Between the supply and output windings of a 480 V transformer we need solid insulation that passes a 2.5 kV test, even with a flaw in one of its layers.

The supply winding below it measures 107.4 × 66.5 mm outside, with corners of about 11 mm radius and slightly bowed ends. It stops 7 mm short of the bobbin's cheeks, and tape fills those margins level. The cheeks are 62 mm apart. The output winding, of 1.8 mm wire, is wound tightly on top and stops 2 mm short of the cheeks.

The path over surfaces from one winding to the other must be at least 8.9 mm. Window room is scarce, so take no more than 1 mm of build. The coil runs at up to 120 °C and is soaked in epoxy varnish afterwards.

Aramid paper keeps its strength at 120 °C, takes up varnish and bends round the 11 mm corners without cracking. It is wound on in the same machine as the wire.

Three wraps make 0.8 mm. If one has a flaw, the other two still put about 0.53 mm between the windings. The test then stresses them to 2.5/0.53 = 4.7 kV/mm, which is modest for this paper.

The barrier fills the whole 62 mm between the cheeks. Current creeping over surfaces must go 7 mm to the cheek, 0.8 mm round the paper's edge and 2 mm back, which is 9.8 mm in all. A barrier only as wide as the output winding would leave 5 + 0.8 = 5.8 mm, which is too little.

Its outline follows the winding below, bowed ends included, so the next layer lies on an even bed.

The model, in FreeCAD:

```python
"""Barrier."""

import FreeCAD as App
import Part
from FreeCAD import Vector

TONGUE = 44.4
STACK = 82
BORE_L = STACK + 0.7
BORE_W = TONGUE + 0.4
BORE_R = 0.5
COIL_H = 65.5
CHEEK_T = 1.75
PAPER_H = COIL_H - 2 * CHEEK_T
BELLY = 0.14  # the turns cross at the coil's ends, which bow out by this share of their build; the sides are pressed flat
THICK = {"tube": 1.6, "inner primary": 4, "interlayer": 0.25, "outer primary": 5, "barrier": 0.8, "secondary": 7.7, "wrap": 0.4}
BUILD = {}  # from and to, outward from the bore
start = 0
for part, thick in THICK.items():
    BUILD[part] = (start, start + thick)
    start += thick


def girth(build):
    """The coil's outline at a build over its bore."""
    x, y = BORE_L / 2 - BORE_R, BORE_W / 2 - BORE_R
    edges = []
    for side in (-1, 1):
        end = Vector(side * x, -side * y, 0), Vector(side * (x + BELLY * build), 0, 0), Vector(side * x, side * y, 0)
        edges.append(Part.Arc(*end).toShape())
        edges.append(Part.LineSegment(end[2], Vector(-side * x, side * y, 0)).toShape())
    return Part.Face(Part.Wire(edges)).makeOffset2D(BORE_R + build)


name = "barrier"
height = PAPER_H

inside, outside = BUILD[name]
layer = girth(outside).extrude(Vector(0, 0, height)).cut(girth(inside).extrude(Vector(0, 0, height)))

result = layer.translated(Vector(0, 0, -height / 2))
Part.show(result)
```
